- Two of these carry the posts of a robot's pedestal and take its floor anchors; 2,000 a year.
- Datum: the middle of the beam, x along it, y toward the other beam.
- Below: a 12 mm steel plate, 1,290 mm long, welded on.
- Above: two square tubes, 180 x 180 x 8 mm, centred at x = ±295, y = +45 and welded on.
- Anchors: four, with 24 mm holes at x = ±595, y = ±55, tightened from above.
- Worst load: when the robot hits its end stop, the two anchors at one end together hold down about 50 kN.
- The far beam's centre is 680 mm away.
- Damp indoor floor; the pedestal is painted after welding.

The anchors pull down outside the posts, so each end of the beam bends like a short cantilever. From anchor to post face is 595 - 385 = 210 mm, and 50 kN there makes 10.5 kN m.

A flat bar of S235, 220 x 60 mm, has a section modulus of 220 x 60²/6 = 132,000 mm³. It bears 80 MPa. At half the thickness the stress would be four times as high, about 320 MPa, and past yield.

The bar is a stock section that needs a saw cut at 1,290 mm and four drilled holes. A welded box would save steel but add seams and need sleeves under the anchor nuts. The upper rim has a 0.5 mm chamfer.

One compromise remains. The posts reach 135 mm inward from the beam's centre and the bar only 110 mm, so their inner walls overhang by 25 mm and have no weld there.

CAD program (build123d, mm):

```python
"""Floor beam."""

import math
from typing import NamedTuple
from build123d import *

class Facing(NamedTuple):
    """The way that a face looks. Places on it are (x, y), (y, z) or (x, z); its level is the third coordinate."""
    plane: Plane
    out: int
    sense: int = 1

    @property
    def normal(self):
        return self.plane.z_dir * self.sense * self.out

    def point(self, level, at=(0, 0)):
        return self.plane.from_local_coords((*at, self.sense * level))

    def seat(self, level, at=(0, 0), x_dir=None):
        return Location(Plane(self.point(level, at), x_dir or self.plane.x_dir, self.normal))

    def sketch(self, level):
        return self.plane.offset(self.sense * level)


TOP = Facing(Plane.XY, 1)


class Holes(NamedTuple):
    """Like holes in one face. kind: through, blind, tap, tap through, ream or ream through. lead: metal above the level."""
    face: Facing
    level: float
    at: list
    d: float
    depth: float
    kind: str = "through"
    lead: float = 0


def corners(wide, high, centre=(0, 0)):
    return [(centre[0] + a * wide / 2, centre[1] + b * high / 2) for a, b in ((1, 1), (-1, 1), (-1, -1), (1, -1))]


DRILL_POINT = 118
PLATE_EDGE = 0.5  # chamfer on the cut rims of thick plates
G_HALF, G_QUARTER, G_EIGHTH = 20.955, 13.157, 9.728  # ISO 228 pipe threads
PITCH = {3: 0.5, 4: 0.7, 5: 0.8, 6: 1, 8: 1.25, 10: 1.5, 12: 1.75, 16: 2, 20: 2.5, 24: 3, 27: 2, 48: 2, G_HALF: 1.814, G_QUARTER: 1.337, G_EIGHTH: 0.907}
FLOOR_BEAM = (1290, 220, 60)
ANCHOR_D, ANCHORS = 24, corners(1190, 110)
UP = (Align.CENTER, Align.CENTER, Align.MIN)


def seats(face, level, places):
    return [face.seat(level, at) for at in places]


def tap_drill(d):
    return round(round((d - PITCH[d]) / 0.05) * 0.05, 2)


def cut_holes(patterns):
    """Drills, reams and taps the piece that is being built."""
    cutters = []
    for holes in patterns:
        points = [(0, holes.lead), (holes.d / 2, holes.lead), (holes.d / 2, -holes.depth)]
        if holes.kind == "tap":
            points += [(tap_drill(holes.d) / 2, -holes.depth - run_out) for run_out in (0, 2 * PITCH[holes.d])]
        pointed = holes.kind in ("ream", "blind")
        if pointed:
            points[-1] = (holes.d / 2, -holes.depth - 1)
        point = points[-1][0] / math.tan(math.radians(DRILL_POINT / 2)) if pointed else 0
        cutter = spun([*points, (0, points[-1][1] - point)])
        cutters += [place * cutter for place in seats(holes.face, holes.level, holes.at)]
    if cutters:
        add(cutters, mode=Mode.SUBTRACT)


def spun(profile, blend=0):
    """A body of revolution about z from (radius, z) points; blend rounds the corners between its two end faces."""
    with BuildPart() as body:
        with BuildSketch(Plane.XZ) as half:
            with BuildLine():
                Polyline(*profile, close=True)
            make_face()
            if blend:
                ends = (profile[0][1], profile[-1][1])
                fillet([v for v in half.vertices() if v.X > 1 and min(abs(v.Y - z) for z in ends) > 0.1], blend)
        revolve(axis=Axis.Z)
    return body.part


FLOOR_BEAM_HOLES = [Holes(TOP, FLOOR_BEAM[2], ANCHORS, ANCHOR_D, FLOOR_BEAM[2])]

with BuildPart() as beam:
    Box(*FLOOR_BEAM, align=UP)
    chamfer(beam.edges().group_by(Axis.Z)[-1], PLATE_EDGE)
    cut_holes(FLOOR_BEAM_HOLES)

result = beam.part
```
